At the end of a palletizing arm this part carries the tool's drive and is kept level by a rod; 300 are needed a year, for a dusty hall. From the vertical tool axis, at the height of the pitch pivot: the pivot lies 165 mm behind, where a forearm end 94 mm wide sits between two bearings of 55 mm outside diameter; the rod's 42 mm pin lies 101 mm ahead and 173 mm up, and its eye starts 59 mm to the side; the reducer, 104 mm spigot and six M8 screws on 72 mm, hangs from a face 32 mm down; the motor, 80 mm square, 70 mm spigot and M6 on 90 mm, stands 16 mm up. A 138 mm tool flange turns in the lower end, 79 mm down, inside a guard ring on twelve M4 screws on 149 mm. The side away from the rod, 88 mm out, also carries an air regulator on two M5 screws, a conduit clamp on M6 and a hose ring on M8; a second ring stands on the front, 50 mm down. Below hang 70 kg, and the rod pulls with 3.1 kN at work and about 7.8 kN in a hard stop.

The weight hangs at the very end of the arm, so I choose aluminium. A drum, two ears and a raised lever in one piece suit a sand casting at 300 a year, in A356 heat-treated to T6, with the seats milled.

The drum, 170 mm across, encloses the reducer from below and carries the motor on top. The M8 threads would be weak in aluminium, so their holes are tapped M12 for steel inserts. The ears leave 100 mm between them, 3 mm on each side of the forearm, and are 38 mm thick to hold bearing, seal and cap.

The lever is the critical place. Where it leaves the drum it is 38 × 34 mm, and alone it would see 7.8 kN × 122 mm / 7320 mm³ = 130 MPa in bending. The middle of the rod's 50 mm wide eye also lies 51 mm beside the lever's, which adds 7.8 kN × 51 mm = 400 N m of twist, or some 42 MPa of shear: together about 150 MPa. A 10 mm web beside the motor therefore braces it to the rim, which is solid there. I estimate just under 100 MPa at the worst corner, to be tested. As cast, A356 yields at only about 80 MPa, in T6 at 165 MPa or more, so the lever must not go out untreated.

The part in build123d (millimetres):

```python
"""Wrist."""

import math
from dataclasses import dataclass
from functools import cache
from build123d import *

WRIST_OUT = 165
FRONT_PIN = (266, 173)  # short side of the upper parallelogram: forward, up
STOCK, DRAFT = 3, 1.5  # machining stock and draft of the castings
LEVER_FACE = 11  # where the wrist's pivot plate sits; the upper rod's screw heads pass the forearm at 5
WRIST_D, WRIST_RIM, WRIST_STEP, SKIRT_D, SKIRT_END = 170, 51, -36, 158, -79
EAR_D, EAR_GAP, EAR_FACE = 96, 100, 88
LEVER_WEB, LEVER_WEB_THICK = [(-56, 30), (-92, 110, 30), (-70, 147, 8), (24, WRIST_RIM), (24, 30)], 10  # braces the wrist's lever to the drum, beside the J4 motor
REGULATOR_AT, WRIST_CLAMP_AT, COIL_GUIDE_AT, FAIRLEAD_UP = (-8, 8), (88, 0), (24, -26), -50
BOSS_D = 72
BOSS_LONG = 45
PIN_D = 42
PLATE_PCD = 57
SMALL_BEARING = (30, 55, 17, 13)
WRIST_CAP_D = 84
WRIST_CAP_PCD = 70
GUARD_PCD = 149
FLANGE_D = 138
PITCH = {3: 0.5, 4: 0.7, 5: 0.8, 6: 1.0, 8: 1.25, 10: 1.5, 12: 1.75, 16: 2.0}
TAP_DRILL = {3: 2.5, 4: 3.3, 5: 4.2, 6: 5.0, 8: 6.8, 10: 8.5, 12: 10.2, 16: 14.0}
INSERT = {8: (12, 15), 12: (16, 22)}  # steel thread inserts in aluminium: outer thread, length


@dataclass(frozen=True)
class Motor:
    """AC servo motor with brake and absolute encoder, on a square flange."""
    square: int
    long: int
    spigot: int
    pcd: int
    screw: int
    shaft: int
    shaft_long: int
    key: int
    hub: int  # the pinion's hub, and the outside of its lip seal
    seal: int
    grams: int


@dataclass(frozen=True)
class Drive:
    """A cycloidal reducer with its motor. z = 0 is the carrier's face; the motor stands above it, the reducer hangs below."""
    motor: Motor
    motor_at: int
    flange_d: int
    body_d: int
    carrier_d: int
    long: int
    flange: tuple  # from and to, under the carrier's face
    case_screws: tuple  # thread, count, circle
    carrier_screws: tuple  # thread, length, circle, angles within a group
    module: float
    sun: int
    spur: int
    cranks: int
    pins: int
    grams: int
    rated: int  # N m for its catalogue life; it bears 2.5 times that in starts and stops


MID_MOTOR = Motor(130, 245, 110, 145, 8, 24, 50, 8, 40, 55, 14000)
SMALL_MOTOR = Motor(80, 156, 70, 90, 6, 19, 35, 6, 32, 47, 3600)
J3 = Drive(MID_MOTOR, 86, 221, 186, 174, 92, (32, 62), (8, 16, 204), (12, 90, 140, (-20, 0, 20)), 1.25, 18, 50, 3, 70, 15000, 1320)
J4 = Drive(SMALL_MOTOR, 48, 136, 110, 104, 62, (24, 42), (6, 8, 122), (8, 65, 72, (-26, 0, 26)), 1, 18, 36, 2, 40, 4200, 180)
J4_CARRIER = -32
J4_ROOM = (48, 0)
J4_OUTLET = (105, -14)


def polar(radius, angle):
    return radius * math.cos(math.radians(angle)), radius * math.sin(math.radians(angle))


def bolt_circle(d, count, start=0):
    return [polar(d / 2, start + 360 * k / count) for k in range(count)]


def flip(plane):
    return Plane(plane.origin, plane.x_dir, -plane.z_dir)


def at(x, y, z, up=1):
    """A plane across Z through a point, looking up (1) or down (-1)."""
    return Plane((x, y, z), (1, 0, 0), (0, 0, up))


def outline(points, plane=Plane.XY):
    """A face through corners (x, y) or (x, y, radius); a negative radius is a chamfer."""
    corners, runs = [Vector(*p[:2]) for p in points], []
    for k, (point, corner) in enumerate(zip(points, corners)):
        a, b = (corners[k - 1] - corner).normalized(), (corners[(k + 1) % len(points)] - corner).normalized()
        radius, half = point[2] if len(point) > 2 else 0, math.radians(a.get_angle(b)) / 2
        back = radius / math.tan(half) if radius > 0 else -radius
        middle = [corner + (a + b).normalized() * (radius / math.sin(half) - radius)] if radius > 0 else []
        runs.append([corner + a * back, *middle, corner + b * back] if radius else [corner])
    edges = []
    for run, following in zip(runs, runs[1:] + runs[:1]):
        if len(run) > 1:
            edges.append(Edge.make_three_point_arc(*run) if len(run) == 3 else Edge.make_line(*run))
        edges.append(Edge.make_line(run[-1], following[0]))
    face = Face(Wire(edges))
    return plane.from_local_coords(face if face.normal_at().Z > 0 else -face)


def panel(wide, high, radius, plane=Plane.XY):
    return outline([(x * wide / 2, y * high / 2, radius) for x, y in ((-1, -1), (1, -1), (1, 1), (-1, 1))], plane)


def profile(points):
    """Half a round piece's section, as (radius, z), to be revolved about Z."""
    return outline(points, Plane.XZ)


def spun(points, plane=Plane.XY):
    return plane.from_local_coords(Solid.revolve(profile(points), 360, Axis.Z))


def rod(d, z0, z1, plane=Plane.XY):
    return Solid.make_cylinder(d / 2, z1 - z0, plane.offset(z0))


def lean_in(length):
    return abs(length) * math.tan(math.radians(DRAFT))


def drum(d, z0, z1, parting, plane=Plane.XY, edge=3):
    """A cast boss, widest at the parting."""
    waist = [(d / 2, parting)] if z0 < parting < z1 else []
    return spun([(0, z0), (d / 2 - lean_in(z0 - parting), z0, edge), *waist, (d / 2 - lean_in(z1 - parting), z1, edge), (0, z1)], plane)


def drafted(face, amount, taper=DRAFT):
    return Solid.extrude_taper(face, face.normal_at() * amount, taper) if amount > 0 else Solid.extrude_taper(-face, face.normal_at() * amount, taper)


@dataclass(frozen=True)
class Facing:
    """A milled face: a diameter, or (wide, high) with the cutter's corners, round a hole of diameter inner."""
    name: str
    plane: Plane
    size: object
    inner: float = 0

    def solids(self):
        if isinstance(self.size, tuple):
            return [Solid.extrude(panel(*self.size, 9.525, self.plane), self.plane.z_dir * (STOCK + 2))]
        return [rod(self.size, 0, STOCK + 2, self.plane)]


@dataclass(frozen=True)
class Seat:
    """A stepped bore under a face: (diameter, depth, fits) for each step, round a hole of diameter inner. A step that fits has a lead-in, so wide and so many degrees off the axis."""
    name: str
    plane: Plane
    steps: list
    inner: float = 0
    lead: float = 0.8
    slope: float = 45

    def solids(self):
        points, top = [(0, 0)], 0
        for d, depth, fits in self.steps:
            points += [(d / 2 + self.lead, -top), (d / 2, -top - self.lead / math.tan(math.radians(self.slope)))] if fits else [(d / 2, -top)]
            points.append((d / 2, -depth))
            top = depth
        return [spun([*points, (0, -top)], self.plane)]


@dataclass(frozen=True)
class Holes:
    """Holes under a face: drilled, reamed or tapped (d is then the thread), through or blind, with a counterbore (diameter, depth) or a lead-in."""
    name: str
    plane: Plane
    points: list
    d: float
    depth: float
    how: str = "drill"
    through: bool = False
    sink: tuple = None
    lead: float = 0

    @property
    def drilled(self):
        """How deep the drill's full diameter goes."""
        return self.depth + (0 if self.through else {"tap": 2 * PITCH.get(self.d, 0), "ream": 1.5, "drill": 0}[self.how])

    def solids(self):
        pilot = TAP_DRILL[self.d] if self.how == "tap" else self.d - 0.2 * (self.how == "ream")
        mouth = [(self.d / 2 + self.lead, 0), (self.d / 2, -self.lead)] if self.lead else [(self.d / 2, 0)]
        points = [(0, 0), (self.sink[0] / 2, 0), (self.sink[0] / 2, -self.sink[1]), (self.d / 2, -self.sink[1])] if self.sink else [(0, 0), *mouth]
        points.append((self.d / 2, -self.depth))
        if self.drilled > self.depth:
            points += [(pilot / 2, -self.depth), (pilot / 2, -self.drilled)]
        points.append((0, -self.drilled - (0 if self.through else 0.182 * pilot)))
        return [spun(points, self.plane.shift_origin(self.plane.from_local_coords(p))) for p in self.points]

    def places(self):
        """Where the screws' heads bear."""
        return [self.plane.location * Pos(*p, -self.sink[1] if self.sink else 0) for p in self.points]


def tapped(name, plane, points, thread, depth, through=False):
    return Holes(name, plane, points, thread, depth, "tap", through)


def machine(cuts):
    """Takes the machined features out of the part that is being built."""
    for cut in cuts:
        add(cut.solids(), mode=Mode.SUBTRACT)


def one(builder):
    """The builder's single solid, about its own origin."""
    (solid,) = builder.part.solids()
    return solid


def carrier_points(drive):
    _, _, circle, spread = drive.carrier_screws
    return [polar(circle / 2, 360 * (k + 0.5) / drive.cranks + a) for k in range(drive.cranks) for a in spread]


def carrier_holes(drive, plane):
    """In iron they take the screws; in the aluminium of forearm and wrist, steel inserts."""
    thread = drive.carrier_screws[0]
    if drive in (J3, J4):
        outer, long = INSERT[thread]
        return tapped("carrier inserts", flip(plane), carrier_points(drive), outer, long + 1.5 * PITCH[outer])
    return tapped("carrier screws", flip(plane), carrier_points(drive), thread, round(1.6 * thread + 1.7 * PITCH[thread]))


def radial(radius, angle, z, plane=Plane.XY):
    """A plane that looks outward from a plane's Z axis."""
    return Plane(plane.location * Plane((*polar(radius, angle), z), (0, 0, 1), (*polar(1, angle), 0)).location)


def stud_hole(plane, through=False):
    """For a ring or clamp on a stud."""
    return tapped("ring stud", plane, [(0, 0)], 8, 14, through)


def seal_depth(motor):
    return motor.square // 5


def motor_cuts(drive, plane, face):
    """Flange face, spigot, lip seal and screws of a motor."""
    motor, top = drive.motor, plane.offset(drive.motor_at)
    return [*([Facing("motor face", top, face, motor.spigot - 2 * STOCK)] if face else []),
            Seat("motor spigot and seal", top, [(motor.spigot, 7, True), (motor.seal, seal_depth(motor), True)], motor.hub + 4),
            tapped("motor screws", top, bolt_circle(motor.pcd, 4, 45), motor.screw, 2 * motor.screw)]


def pinion_room(drive, plane, d, wide=0):
    """The cored room round a pinion, wider beyond the carrier's screws."""
    top, neck, over_screws = drive.motor_at - seal_depth(drive.motor) - 8, drive.motor.hub / 2 + 2, 2.8 * drive.carrier_screws[0]
    wall = [(d / 2, over_screws, 3), (wide / 2, over_screws, 5), (wide / 2, top, 5)] if wide else [(d / 2 - lean_in(top), top, 4)]
    return spun([(0, -STOCK - 1), (d / 2, -STOCK - 1), *wall, (neck, top), (neck, drive.motor_at), (0, drive.motor_at)], plane)


def boss_cuts(plane, long, name):
    """A pivot pin's bore, and the face and screws of its plate."""
    return [Facing(name + " face", plane, BOSS_D + 8, PIN_D - 2 * STOCK), Seat(name + " bore", plane, [(PIN_D, long + 1, True)], PIN_D - 2 * STOCK),
            tapped(name + " plate screws", plane, bolt_circle(PLATE_PCD, 6, 30), 5, 11)]


J4_PLANE = Plane((0, 0, J4_CARRIER), (0, -1, 0), (0, 0, 1))
LEVER_PLANE = Plane((WRIST_OUT - FRONT_PIN[0], LEVER_FACE, FRONT_PIN[1]), (1, 0, 0), (0, -1, 0))
EARS = [Plane((WRIST_OUT, side * EAR_FACE, 0), (1, 0, 0), (0, side, 0)) for side in (-1, 1)]
REGULATOR_PLANE, WRIST_CLAMP_PLANE, COIL_GUIDE_PLANE = (Plane((x, -EAR_FACE, z), (1, 0, 0), (0, -1, 0)) for x, z in (REGULATOR_AT, WRIST_CLAMP_AT, COIL_GUIDE_AT))
FAIRLEAD_PLANE = radial(SKIRT_D / 2 + 1.2, 180, FAIRLEAD_UP)
REGULATOR_SCREWS = [(-24, 0), (24, 0)]


def lever_pocket():
    return drafted(outline([(-79, 84, 5), (-63, 84, 5), (-73, 132, 8), (-101, 132, 8)], Plane.XZ.offset(-LEVER_FACE)), -15, 5)


@cache
def wrist_skin():
    with BuildPart() as skin:
        r, skirt, seat = WRIST_D / 2, SKIRT_D / 2, J4_CARRIER + J4.motor_at + STOCK
        revolve(profile([(0, SKIRT_END - STOCK), (skirt, SKIRT_END - STOCK), (skirt + 1.2, WRIST_STEP - 3, 3), (r - 1, WRIST_STEP, 3), (r, 0), (r - 1.3, WRIST_RIM, 3),
                         (r - 11, WRIST_RIM, 3), (r - 12, seat, 4), (0, seat)]), Axis.Z)
        ear = [(0, WRIST_STEP + 3), (WRIST_OUT + EAR_D / 2, -EAR_D / 2 - 3, 44), (WRIST_OUT + EAR_D / 2, EAR_D / 2 + 3, 44), (0, 38)]
        for side in (1, -1):
            with BuildPart() as cheek:
                add(drafted(outline(ear, Plane.XZ.offset(side * EAR_GAP / 2)), side * (EAR_FACE - 5 - EAR_GAP / 2)))
                add(rod(WRIST_D - 12, -60, 60), mode=Mode.SUBTRACT)
        add([drum(WRIST_CAP_D + 4, -12, STOCK, -12, plane, 0) for plane in EARS])
        corner = [(WRIST_OUT + x, z, 4) for x, z in ((12, 34), (36, 24), (47, 24), (47, 53), (12, 53))]
        add(drafted(outline(corner, Plane.XZ.offset(EAR_GAP / 2)), EAR_FACE - 4 - EAR_GAP / 2))  # the lug on the near ear
        add([drafted(panel(70, 26, 8, REGULATOR_PLANE.offset(-24)), 24 + STOCK), drum(24, -12, STOCK, -12, WRIST_CLAMP_PLANE, 0), drum(18, -14, STOCK, -14, COIL_GUIDE_PLANE, 0)])
        x, _, z = LEVER_PLANE.origin
        lever = [(-83, 10), (-88, 70, 120), (x - 29, z - 12), (x + 30, z + 6), (-52, 90, 80), (-52, 10)]
        near, far = LEVER_FACE + 3, LEVER_FACE + BOSS_LONG - 4
        add(drafted(outline(lever, Plane.XZ.offset(-near)), near - far))
        add(rod(WRIST_D - 14, 0, WRIST_RIM).split(Plane.XZ.offset(-far), Keep.BOTTOM))  # the rim is solid under the web
        add(drafted(outline(LEVER_WEB, Plane.XZ.offset(-far)), -LEVER_WEB_THICK))
        add(lever_pocket(), mode=Mode.SUBTRACT)
        add(drum(BOSS_D, -BOSS_LONG, STOCK, 0, LEVER_PLANE))
    return one(skin)


def wrist_cuts():
    skirt, deep = at(0, 0, SKIRT_END, -1), J4_CARRIER - SKIRT_END
    seat = J4_PLANE.offset(J4.motor_at)
    cuts = [Facing("skirt", skirt, SKIRT_D + 8, FLANGE_D - 4),
            Seat("J4 carrier", skirt, [(FLANGE_D + 2, deep - 20, False), (J4.body_d + 6, deep - 4, False), (J4.carrier_d, deep, True)], J4_ROOM[0] - 2),
            carrier_holes(J4, J4_PLANE), tapped("guard screws", skirt, bolt_circle(GUARD_PCD, 12, 15), 4, 10), Facing("motor seat", seat, (86, 86), J4.motor.spigot - 2 * STOCK), *motor_cuts(J4, J4_PLANE, 0),
            *boss_cuts(LEVER_PLANE, BOSS_LONG, "lever")]
    for plane in EARS:
        raw = SMALL_BEARING[1] - 2 * STOCK
        cuts += [Facing("ear", plane, WRIST_CAP_D + 10, raw), Seat("ear bore", plane, [(SMALL_BEARING[1], EAR_FACE - EAR_GAP / 2 + 1, True)], raw),
                 tapped("cap screws", plane, bolt_circle(WRIST_CAP_PCD, 6, 30), 5, 12)]
    port = radial(WRIST_D / 2, *J4_OUTLET)
    cuts += [tapped("grease outlet", port, [(0, 0)], 8, 13), Holes("grease way", port, [(0, 0)], 5, (WRIST_D - J4_ROOM[0]) / 2 + 1, through=True)]
    return cuts + [Facing("regulator seat", REGULATOR_PLANE, (76, 32)), tapped("regulator screws", REGULATOR_PLANE, REGULATOR_SCREWS, 5, 10),
                   Facing("clamp seat", WRIST_CLAMP_PLANE, 30), tapped("clamp", WRIST_CLAMP_PLANE, [(0, 0)], 6, 12),
                   Facing("ring seat", COIL_GUIDE_PLANE, 24), stud_hole(COIL_GUIDE_PLANE), stud_hole(FAIRLEAD_PLANE)]


@cache
def make_wrist():
    with BuildPart() as wrist:
        add(wrist_skin())
        add(pinion_room(J4, J4_PLANE, *J4_ROOM), mode=Mode.SUBTRACT)
        machine(wrist_cuts())
    return one(wrist)


result = make_wrist()
```
